Two inductive switches on a beam tell a machine's carriage that it has gone too far, one at each end. The carriage needs something for them to see.

Datum: the underside of the carriage's aluminium arm, z = 0; its middle, x = 0; the line through its two M4 threads, y = 0.
- M4 threads at x = ±15. The arm is 50 mm wide.
- Both switches lie on the line y = −17, are 12 mm wide, and have their tops at z = −3.
- The left switch must trip when its spot reaches x = −25, the right one when its spot reaches x = −5.
- Range: 4 mm on steel, about 1.6 mm on aluminium.
- Nothing may touch the switches. No load.

The aluminium arm passes 3 mm above the switches, out of their range for that metal. A steel sheet under it will be seen, and 1.5 mm of thickness leaves a 1.5 mm gap: well inside 4 mm, with room for some play.

The two trip points fix the edges of the target. It must begin at x = −25 and end at x = −5, so it is a tongue 20 mm wide. In y it runs from −29 to −7, past both sides of the 12 mm switches.

The screws sit elsewhere, so the tongue grows from a 50 × 15 mm strip with two 4.5 mm holes, and the whole is a flat L. The strip keeps the screw heads clear of the switches. Laser-cut galvanised sheet needs no bending or paint.

The part in OpenSCAD (millimetres):

```openscad
// Sensor flag, drawn from the arm's end and top face: the line through the threads is y = 67 here, and the arm's underside z = -10.

$fn = 96;
eps = 0.01;

CLEARANCE = 4.5;  // M4
PANEL_T = 1.5;
ARM_W = 50;
ARM_T = 10;
ARM_SCREWS = 15;
FLAG_Y = [38, 75];  // steel for the sensors on the beam
FLAG_HOLES = [[-ARM_SCREWS, 67], [ARM_SCREWS, 67]];
FLAG_TONGUE = [20, 60];  // its width, and where it starts
CORNER_R = 2;

// Rounds the outer and inner corners of a profile.
module rounded(r) {
    offset(r = -r) offset(r = 2 * r) offset(delta = -r) children();
}

module outline() {
    left = -ARM_W / 2;
    right = ARM_W / 2;
    front = FLAG_Y[0];
    rear = FLAG_Y[1];
    wide = FLAG_TONGUE[0];
    root = FLAG_TONGUE[1];

    rounded(CORNER_R)
        polygon([
            [left, front], [left + wide, front], [left + wide, root],
            [right, root], [right, rear], [left, rear]
        ]);
}

module flag() {
    translate([0, 0, -ARM_T - PANEL_T])
        difference() {
            linear_extrude(height = PANEL_T) outline();
            for (p = FLAG_HOLES)
                translate([p[0], p[1], -eps])
                    cylinder(d = CLEARANCE, h = PANEL_T + 2 * eps);
        }
}

flag();
```
